Wearers of our prosthetic leg kneel on it, and the painted plastic front of the knee would scratch and slip. Design the pad that takes the floor, 1000 a year.

Heights are from the knee axis. The front has a recess for it, 0.8 mm deep, from 21.2 mm above to 61.2 mm below. The recess is 40.4 mm wide at the top, 44.4 at its widest and 38 at the bottom, with 7.2 mm corners. Its floor follows the knee's crown, which is curved both ways: at the middle it comes 10 mm further forward at 3 mm above the axis than at 21 mm above.

Ribs behind the front carry the weight. Allow 1000 N on one knee, on hard floors with grit and water. Trousers slide over the pad all day, so its edge must not lift.

The pad has to be soft, tough and curved in two directions. A flat sheet would pull away from the crown at its edges, so I mould it in rubber to the finished curve, in a closed mould.

It is 2.2 mm thick, measured front to back. The lower 0.8 mm fills the recess, whose edge shields the bond from being peeled. The upper 1.4 mm stands out, so the floor meets rubber and not paint. The outline keeps 0.2 mm from the recess all round, which leaves room for glue and for moulding scatter.

The face has staggered rows of dimples, 2.1 mm wide and 0.5 mm deep, set square to the curved surface. Near the lower end two grooves, 1 mm wide and 0.5 mm deep, frame a plain band 7.5 mm high. Dimples and grooves come from the mould, so they need no further work.

The model, in FreeCAD:

```python
"""Kneeling pad. Staggered rows of dimples, and a plain band between two grooves at its lower end."""

import math
import FreeCAD as App
import Part
from FreeCAD import Vector

SHELL_ROWS = [(-186, -27.5, -18.5, 20.3, -1, 25, 19, 22), (-151, -33, -23, 22.2, -4, 29, 24, 24.5), (-117, -38, -27.5, 24.2, -5, 31.5, 27, 26.7), (-84, -41, -30, 24.6, -7, 33.5, 27, 27),
              (-58, -43, -32, 25, -9, 34.5, 26, 27), (-35, -45.5, -35, 26.8, -11, 35, 26, 27.5), (-12, -50, -40.2, 28.8, -11, 36, 26, 28.5), (3, -50.5, -41.5, 29, -10, 36.5, 26, 29),
              (13, -47, -40, 29, -9, 35.5, 26, 28.5), (21, -40.5, -36, 29, -8, 33.5, 26, 27.5), (27, -32.5, -30, 29, -7, 31.5, 26, 26), (32, -23, -22, 29, -5, 30, 26, 25)]
PAD = [(21, 20), (10, 22), (-8, 21.5), (-30, 19.8), (-61, 18.8)]  # z, half width
PAD_PROUD, PAD_SUNK, PAD_CORNER, PAD_BAND, DIMPLE_PITCH, DIMPLE_ROW, DIMPLE_D, DIMPLE_DEPTH = 1.4, 0.8, 7, (-47, -55.5), 3.4, 2.4, 2.1, 0.5
BACK = Vector(1, 0, 0)


def even(rows, count):
    """Rows at even steps, on curves that pass through the given ones and never overshoot them."""
    steps = [math.hypot(b[0] - a[0], max(abs(v - u) for u, v in zip(a[1:], b[1:]))) for a, b in zip(rows, rows[1:])]
    rates = [[(v - u) / h for u, v in zip(a, b)] for a, b, h in zip(rows, rows[1:], steps)]
    slopes = [rates[0], *([2 * p * q / (p + q) if p * q > 0 else 0 for p, q in zip(a, b)] for a, b in zip(rates, rates[1:])), rates[-1]]
    out = []
    for i in range(count):
        s, k = i * sum(steps) / (count - 1), 0
        while k < len(steps) - 1 and s > steps[k]:
            s, k = s - steps[k], k + 1
        t, h = s / steps[k], steps[k]
        out.append([(1 + 2 * t) * (1 - t) ** 2 * a + t * (1 - t) ** 2 * h * p + t * t * (3 - 2 * t) * b + t * t * (t - 1) * h * q for a, b, p, q in zip(rows[k], rows[k + 1], slopes[k], slopes[k + 1])])
    return out


def crown(z, front, x, y):
    """A level line across the shell's front, from crease to crease."""
    shoulder = front + 0.36 * (x - front)
    curve = Part.BSplineCurve()
    curve.interpolate(Points=[Vector(x, y, z), Vector(shoulder, 0.64 * y, z), Vector(front, 0, z), Vector(shoulder, -0.64 * y, z), Vector(x, -y, z)],
                      Parameters=[0, 1, 2.6, 4.2, 5.2])
    return curve.toShape()


def linked(*points):
    return [Part.makeLine(a, b) for a, b in zip(points, points[1:])]


def shell_form():
    """All that lies behind the shell's front."""
    sections = []
    for z, front, x, y, *_ in even(SHELL_ROWS, 26):
        sections.append(Part.Wire([crown(z, front, x, y), *linked(Vector(x, -y, z), Vector(0, -y, z), Vector(0, y, z), Vector(x, y, z))]))
    return Part.makeLoft(sections, True, False, False, 8)


def front_slot(z, half, width):
    """What cuts a level groove across the front."""
    return Part.makeBox(60, 2 * half, width, Vector(-60, -half, z - width))


def pad_prism():
    curve = Part.BSplineCurve()
    curve.interpolate(Points=[Vector(0, half, z) for z, half in PAD])
    side = curve.toShape()

    def centre(t):
        """The centre of a corner arc that touches the side at t."""
        return side.valueAt(t) + side.tangentAt(t).cross(BACK) * PAD_CORNER

    def touch(z):
        """Where on the side the corner arc centred at height z touches it."""
        low, high = side.FirstParameter, side.LastParameter
        for _ in range(60):
            middle = (low + high) / 2
            if centre(middle).z > z:
                low = middle
            else:
                high = middle
        return (low + high) / 2

    def corner(t, way):
        """The corner arc from the side at t to the level edge above (way 1) or below (way -1)."""
        c, start = centre(t), side.valueAt(t)
        end = c + Vector(0, 0, way * PAD_CORNER)
        bisector = (start - c) + (end - c)
        bisector.normalize()
        return Part.Arc(start, c + bisector * PAD_CORNER, end).toShape(), end

    upper, lower = touch(PAD[0][0] - PAD_CORNER), touch(PAD[-1][0] + PAD_CORNER)
    top_arc, top = corner(upper, 1)
    bottom_arc, bottom = corner(lower, -1)
    right = [top_arc, curve.toShape(upper, lower), bottom_arc]
    left = [edge.mirror(Vector(0, 0, 0), Vector(0, 1, 0)) for edge in reversed(right)]
    outline = Part.Wire([*right, Part.makeLine(bottom, Vector(0, -bottom.y, bottom.z)),
                         *left, Part.makeLine(Vector(0, -top.y, top.z), top)])
    return Part.Face(outline).extrude(Vector(-60, 0, 0))


shell = shell_form()
proud = shell.translated(Vector(-PAD_PROUD, 0, 0))
face = min(proud.Faces, key=lambda f: f.CenterOfMass.x)
surface = face.Surface
dimples = []
for k in range(int((PAD[0][0] - PAD_BAND[0]) / DIMPLE_ROW) - 1):
    z, shift = PAD_BAND[0] + (k + 1) * DIMPLE_ROW, k % 2 / 2
    count = int((min(even(PAD, 40), key=lambda row: abs(row[0] - z))[1] - 2.6 - max(z - 15, 0)) / DIMPLE_PITCH - shift)
    for y in (DIMPLE_PITCH * (n + shift) for n in range(-count - k % 2, count + 1)):
        hit = Part.LineSegment(Vector(-60, y, z), Vector(0, y, z)).intersectCS(surface)[0][0]
        point = Vector(hit.X, hit.Y, hit.Z)
        normal = face.normalAt(*surface.parameter(point))
        dimples.append(Part.makeCone(DIMPLE_D / 2 - DIMPLE_DEPTH, DIMPLE_D / 2 + DIMPLE_DEPTH, 2 * DIMPLE_DEPTH, point - normal * DIMPLE_DEPTH, normal))

pad = pad_prism().common(proud)
pad = pad.cut(shell.translated(Vector(PAD_SUNK, 0, 0)))
pad = pad.cut(dimples)
for z in PAD_BAND:
    pad = pad.cut(front_slot(z, PAD[-1][1] - 2, 1).cut(shell.translated(Vector(DIMPLE_DEPTH - PAD_PROUD, 0, 0))))

result = pad
Part.show(result)
```
